A robot joint bolts to its fixed link through this ring, which also serves as the outer race for 44 crossed rollers, 6 mm across, on an 85 mm circle. Measured back from the link's face, the rollers' plane lies at 10 mm, a 95 x 5 lip seal sits at 0.5 to 5.5, and a gear brim seats at 16.5, with a 107.99 mm pilot that steps out to 110 mm at 18 and an O-ring of 92 x 1 at its face; twelve M4 screws (from 15°), four M3 screws (from 30°) with 5.5 mm heads and two 3 mm dowels (from 0°), which reach 4 mm forward of the brim, share a 102 mm circle. The link centres on 110 mm, the inner race is 84 mm outside and has a plugged hole through which the rollers go in, the load is 243 N m of bending with 900 N, and 1,000 rings are needed yearly.

The rollers run directly in this part, so it is bearing steel 100Cr6: turned from tube, drilled, hardened at the raceway and ground. Raceway, brim seat and pilot are ground in one holding, which keeps the gear concentric with the bearing.

The raceway is two flanks at 90 degrees with a relief 1.1 mm wide at the root, where the wheel can run out. From the relief to the M4 clearance holes 2 mm of steel remain. The bore of 86 mm clears the inner race by 1 mm.

The M3 heads stay on the front face. They stand 3 mm proud there and would hold a flat link off its seat, so I ask the link's designer for four pockets over them, 6.5 mm across and 3.3 mm deep, on the 102 mm circle at the M3 screws' angles. That leaves 0.5 mm round each head and 0.3 mm over it. A 6.5 mm counterbore would leave 0.25 mm to the seal's bore. At the rear a 108 mm lip reaches over the brim's pilot and stops 0.1 mm short of its step, so the flat faces seat. A step 0.8 mm deep squeezes the O-ring by 20%.

The model, in CadQuery:

```python
"""Mounting ring. Also the outer ring of the crossed roller bearing.

The solid's z = 0 is the face toward the link, and z runs to the rear. The X_ stations count from a plane 17 mm ahead of that face.
"""

import math
import cadquery as cq

BODY_D = 110
EDGE, LEAD = 0.3, 0.5  # edge break, lead-in chamfer
CLEAR = {2.5: 2.9, 3: 3.4, 4: 4.5}  # ISO 273 medium
CORD = 1
CORD_SEAT_DEPTH = 0.8
DOWEL_D, DOWEL_DEPTH, DOWEL_PLAY = 3, 4.5, 0.1  # a dowel fits one part and has play in the others: it clocks, the pilots centre
X_RING = 17
X_SEAM = 35
X_RACE = 27
X_BRIM = 33.5
OUTPUT_SEAL, OUTPUT_SEAL_SUNK = (84, 95, 5), 0.5
MOUNT_PCD = 102
MOUNT_HOLES = 12
RING_SCREWS, RING_SCREW_ANGLE = 4, 30  # their heads stand proud; the link needs pockets over them, 6.5 across and 3.3 deep
RING_BORE = 86
BRIM_PILOT_D, SEAM_GAP = 108, 0.1  # a lip centres the ring on the brim
ROLLER_PCD = 85
ROLLER_D = 6
RACE_DEPTH = (ROLLER_D + 0.01) * math.sin(math.radians(45))  # rollers are picked by size for a light preload; drawn with play
RACE_RELIEF = 1.1
BRIM_BORE = 92


def polar(d, angle):
    return d / 2 * math.cos(math.radians(angle)), d / 2 * math.sin(math.radians(angle))


def spaced(count, start=0):
    return [start + 360 * k / count for k in range(count)]


def bolt_circle(d, count, start=0):
    return [polar(d, angle) for angle in spaced(count, start)]


MOUNT_AT = bolt_circle(MOUNT_PCD, MOUNT_HOLES, 180 / MOUNT_HOLES)
RING_SCREW_AT = bolt_circle(MOUNT_PCD, RING_SCREWS, RING_SCREW_ANGLE)
RING_DOWEL_AT = bolt_circle(MOUNT_PCD, 2)


def turned(outside, inside):
    """The section with all four values at each corner, measured from its own front face."""
    front = outside[0][1]
    return tuple([(d, x - front, *(*edge, 0, 0)[:2]) for d, x, *edge in side] for side in (outside, inside))


def race(d, way):
    """A 90 degree raceway in the diameter d, with a grinding relief at its root; way is 1 outward, -1 inward."""
    root, half = ROLLER_PCD + way * 2 * RACE_DEPTH, RACE_RELIEF / 2
    flank = [(d, abs(root - d) / 2), (root - way * RACE_RELIEF, half), (root, half)]
    return [(c, X_RACE - w) for c, w in flank] + [(c, X_RACE + w) for c, w in reversed(flank)]


X_SEAL_STOP = X_RING + OUTPUT_SEAL_SUNK + OUTPUT_SEAL[2]
RING_SEAT_D = BRIM_BORE + 2 * CORD + 0.4
MOUNTING_RING = turned(
    [(BODY_D, X_RING, LEAD), (BODY_D, X_SEAM - SEAM_GAP, 0.2)],
    [(OUTPUT_SEAL[1], X_RING, EDGE), (OUTPUT_SEAL[1], X_SEAL_STOP, 0, 0.5), (RING_BORE, X_SEAL_STOP, EDGE), *race(RING_BORE, 1),
     (RING_BORE, X_BRIM - CORD_SEAT_DEPTH, EDGE), (RING_SEAT_D, X_BRIM - CORD_SEAT_DEPTH), (RING_SEAT_D, X_BRIM),
     (BRIM_PILOT_D, X_BRIM), (BRIM_PILOT_D, X_SEAM - SEAM_GAP, EDGE)])


def half_section(outside, inside):
    """The sketch that a turned piece is revolved from."""
    corners = outside + inside[::-1]
    points = [(d / 2, z) for d, z, _, _ in corners]
    sketch = cq.Sketch().polygon(points + points[:1])
    for d, z, bevel, radius in corners:
        if bevel or radius:
            corner = sketch.reset().vertices(cq.selectors.NearestToPointSelector((d / 2, z, 0)))
            corner.chamfer(bevel) if bevel else corner.fillet(radius)
    return sketch.reset()


width = X_BRIM - X_RING
ring = (
    cq.Workplane("XZ")
    .placeSketch(half_section(*MOUNTING_RING))
    .revolve(360, (0, 0, 0), (0, 1, 0))
    .copyWorkplane(cq.Workplane("XY"))
    .pushPoints(MOUNT_AT)
    .circle(CLEAR[4] / 2)
    .cutBlind(width)
)

# Chamfers on the holes of the front face
ring = ring.faces("<Z").edges(cq.selectors.RadiusNthSelector(0)).chamfer(EDGE)

ring = (
    ring.copyWorkplane(cq.Workplane("XY"))
    .pushPoints(RING_SCREW_AT)
    .circle(CLEAR[3] / 2)
    .cutBlind(width)
)

# Flat-bottomed holes that pass over the free ends of dowels
ring = (
    ring.copyWorkplane(cq.Workplane("XY", origin=(0, 0, width)))
    .pushPoints(RING_DOWEL_AT)
    .circle((DOWEL_D + DOWEL_PLAY) / 2)
    .cutBlind(-DOWEL_DEPTH)
)

result = ring
```
